The flight electronics of a cargo drone need one removable carrier, hung upright on four rubber mounts in front of a bulkhead.

- Mounts: M4, on a 276 × 166 mm rectangle.
- Room: 320 × 200 mm.
- Units with M3 threads underneath, as case and screw pattern in mm: autopilot 110 × 56, 100 × 46; computer 90 × 62, 80 × 52; two satellite receivers 50 × 36, 42 × 28; two radios 50 × 30, 42 × 22; stop receiver 70 × 36, 62 × 28.
- One bare circuit board, 84 × 56, holes 76 × 48, held 6 mm clear of the carrier.
- The units weigh about 0.5 kg; landings reach 3 g.
- The rotors shake the frame at about 32 Hz in hover.
- The autopilot senses motion and belongs near the middle of the width.
- Dry, inside the pod; 20 a year.

At 3 g the units load the carrier with only 0.5 × 9.81 × 3 = 15 N, so the layout decides its size. A 1.5 mm sheet of 5052, 300 × 190 mm, takes everything on one face. It is laser-cut with all its holes, and a 15 mm flange is bent forward along each long edge, within the 190 mm. A flat sheet would be too limber for the autopilot: held at its corners, with 0.74 kg spread over it, it bends at roughly 25 Hz, and the cases screwed to it stiffen it toward the rotors' 32 Hz. The flanges lift the bare sheet to about 50 Hz, and from there the cases stiffen it away from the rotors. The sheet's corners are rounded at 10 mm, and the flanges run between them.

The autopilot sits on the centre line, in the lower half. The two satellite receivers stand above it. The computer goes on the left and the circuit board on the right, with a radio low down on each side and the stop receiver between board and radio. Every case clears the four 4.5 mm mount holes at the corners, and stands at least 6 mm from the bends.

Units are screwed from behind through 3.4 mm holes. The board gets four 4.2 mm holes for press-in standoffs, which hold it off the metal.

The carrier weighs about 0.26 kg, so the rubber mounts hold under 1 kg. Whether they resonate near 32 Hz has to be measured.

The part in OpenSCAD (millimetres):

```openscad
// Avionics tray, drawn lying flat about its middle. When it hangs, y points up and z forward, away from the bulkhead.

$fn = 96;
eps = 0.01;

light_t = 1.5;
clearance_3 = 3.4;  // holes for screws
clearance_4 = 4.5;
avionics_size = [300, 190];
avionics_flange = [280, 15];  // length, between the rounded corners, and height from the sheet's back
damper_grid = [276, 166];
board_grid = [76, 48];
board_at = [85, 50];
standoff_d = 4.2;
corner_r = 10;

// place on the tray, grid of the screws
tray_units = [
    [[0, -42], [100, 46]],   // Autopilot
    [[-85, 42], [80, 52]],   // Mission computer
    [[0, 68], [42, 28]],     // Positioning receiver
    [[0, 22], [42, 28]],     // Positioning receiver
    [[-100, -45], [42, 22]], // Radio
    [[100, -45], [42, 22]],  // Radio
    [[100, -5], [62, 28]],   // Stop receiver
];

// Holes through the sheet, at the corners of a grid
module bores(size, d, at = [0, 0]) {
    for (i = [-1, 1], j = [-1, 1])
        translate([at[0] + i * size[0] / 2, at[1] + j * size[1] / 2, -eps])
            cylinder(d = d, h = light_t + 2 * eps);
}

module flat() {
    linear_extrude(light_t)
        offset(r = corner_r)
            square([avionics_size[0] - 2 * corner_r,
                    avionics_size[1] - 4 * light_t - 2 * corner_r], center = true);
}

// A rectangle from y = bottom to y = top, with its lower corners rounded
module trough(width, bottom, top, r) {
    hull() {
        for (side = [-1, 1])
            translate([side * (width / 2 - r), bottom + r]) circle(r);
        translate([-width / 2, top - 1]) square([width, 1]);
    }
}

// A flange forward along each long edge, bent at a radius of the sheet's thickness;
// it keeps the tray stiff above the rotors' 32 Hz.
module long_flanges() {
    width = avionics_size[1];
    height = avionics_flange[1];
    rotate([90, 0, 90])
        linear_extrude(avionics_flange[0], center = true)
            difference() {
                trough(width, 0, height, 2 * light_t);  // the bends' outside
                trough(width - 2 * light_t, light_t, height + eps, light_t);  // their inside
            }
}

difference() {
    union() {
        flat();  // up to the bends
        long_flanges();
    }
    bores(damper_grid, clearance_4);
    for (unit = tray_units)
        bores(unit[1], clearance_3, unit[0]);
    bores(board_grid, standoff_d, board_at);  // self-clinching standoffs M3
}
```
